Three of these in each pool cleaner, 150,000 a year, hold the wheel axles endways and let one axle swing 6° about a vertical line. Taking the axle's centre as datum, the axle has a neck 8 mm across and 4 mm wide; below it stands a round socket with an 18.6 mm bore, its rim 2 mm down with a 1 mm lead-in, and over 25 mm deep; above it a boss faces down at 10.15 mm, with a 6.4 mm bore. The axle is laid on the socket's notched rim first and the boss closes down last, and a wheel striking a wall can push the neck sideways with 135 N, in chlorinated water.

The axle is already in place when this piece arrives, so it has to be a fork that goes on from above. It is a flat ASA moulding, 3.6 mm thick, which leaves 0.2 mm each side in the neck. It lies flat in the mould, parted through the middle of its thickness.

The legs' outer edges follow an 18 mm cylinder, so the flat piece can still swivel in the round socket. At the top a tongue, 6 mm wide and 6 mm high, turns in the boss, and the shoulders beside it stop 0.15 mm short of the boss's face. The boss therefore keeps the fork down without a screw.

The slot has an 8.3 mm round end and opens to 10 mm at the foot, 13 mm below the axle, to find the neck easily. A side push goes through one leg into the socket's wall: 135 N on 3.6 × 8 mm is a bearing pressure of 4.7 MPa, which is light for ASA. Bending asks more of it. Below its lead-in, the wall bears only from about 3 mm under the axle's centre, and the leg is 4.6 mm wide there: 135 N × 3 mm on 3.6 × 4.6² / 6 = 12.7 mm³ is 32 MPa. ASA yields at about 45 MPa, so the leg holds, with a margin of 1.4.

The model, in CadQuery:

```python
"""Axle carrier. A fork that straddles an axle's neck, and swivels about z between the socket below and the boss above.

z = 0 is the pool's floor; the axle's centre lies at z = 50, and the axle runs along y.
"""

import math
import cadquery as cq

CLOSE = 0.15  # a side, between the axle's neck and the slot's round end
WHEEL_R = 50
AXLE_Z = WHEEL_R
JOURNAL_D = 8
CARRIER, CARRIER_Z, TONGUE = (18, 3.6), (37, 60), (6, 6)  # width, thickness; foot, shoulder; the pivot's width and height


def slope(length, draft):
    return abs(length) * math.tan(math.radians(draft))


def cradle(length, radius):
    """A notch across y for the axle, open downward."""
    reach = 2 * radius
    flare = slope(reach + radius, 2)
    return (
        cq.Workplane("XZ")
        .polyline([
            (-radius, AXLE_Z + radius), (radius, AXLE_Z + radius),
            (radius + flare, AXLE_Z - reach), (-radius - flare, AXLE_Z - reach),
        ])
        .close()
        .extrude(length / 2, both=True)
        .edges("|Y").edges(">Z").fillet(radius)
    )


(foot, shoulder), r, tongue = CARRIER_Z, CARRIER[0] / 2, TONGUE[0] / 2
top = shoulder + TONGUE[1]

mouth = (
    cq.Workplane("XY", origin=(0, 0, foot))
    .rect(JOURNAL_D + 2, 2 * r)
    .extrude(AXLE_Z - JOURNAL_D - foot, taper=3)
)

carrier = (
    cq.Workplane("XZ")
    .polyline([
        (0, foot), (r - 0.8, foot), (r, foot + 1.5), (r, shoulder),  # legs, with a lead-in
        (tongue, shoulder), (tongue, top - 1.5), (tongue - 0.8, top), (0, top),  # pivot
    ])
    .close()
    .revolve(360, (0, 0, 0), (0, 1, 0))
    .intersect(cq.Workplane("XY").box(2 * r + 1, CARRIER[1], 2 * top + 1))
    .cut(cradle(2 * r, JOURNAL_D / 2 + CLOSE))
    .cut(mouth)
)

result = carrier
```
